A robot's battery slides in from the rear onto a flat metal deck, and has to meet a blind plug at the far end. One guide is needed along each side of it. The pack is 140 mm wide and weighs 2.4 kg, and its lower edges are rounded to 6 mm. Measured from the deck's rear edge, its front face stops at 122.5 mm. The deck is 10 mm thick and has M3 threads at 32.5 and 122.5 mm, 76.3 mm to each side of the middle, and the torso's side walls stand 107 mm from the middle. Packs are changed by hand many times a week, without grease. At 200 robots a year, that comes to 400 guides.

The pack rubs along the guide at every change and nothing is greased, so the strip is acetal, which slides dry and doesn't scrape the case. It is milled from plate: at 400 a year a plain bar with two holes doesn't need a mould.

It is 12 mm wide, so its inner face lies 70.3 mm from the middle and leaves 0.3 mm on each side of the pack. That is close enough to lead the plug in. The height is 10 mm because the pack's wall only becomes flat 6 mm above the deck, and the upper 4 mm do the guiding.

At the rear the strip tapers over 8 mm to a 4 mm wide tip, which opens the mouth by 4 mm a side for a pack pushed in crooked. The taper is the same on both edges, so one piece fits left and right.

CAD program (FreeCAD, mm):

```python
"""Battery rail.

X points forward, and x = 0 lies 82.5 ahead of the deck's rear edge; y = 0 is the rail's own middle and z = 0 the deck's upper face.
"""

import FreeCAD as App
import Part
from FreeCAD import Vector

CLEAR = {2.5: 2.9, 3: 3.4, 4: 4.5, 5: 5.5, 6: 6.6, 8: 9}
RAIL_SCREWS = (-50, 40)

outline = [(-66, -2), (-58, -6), (56, -6), (56, 6), (-58, 6), (-66, 2)]
profile = Part.makePolygon([Vector(x, y, 0) for x, y in outline + outline[:1]])
rail = Part.Face(profile).extrude(Vector(0, 0, 10))

holes = [Part.makeCylinder(CLEAR[3] / 2, 10, Vector(x, 0, 0)) for x in RAIL_SCREWS]
rail = rail.cut(holes)

result = rail
Part.show(result)
```
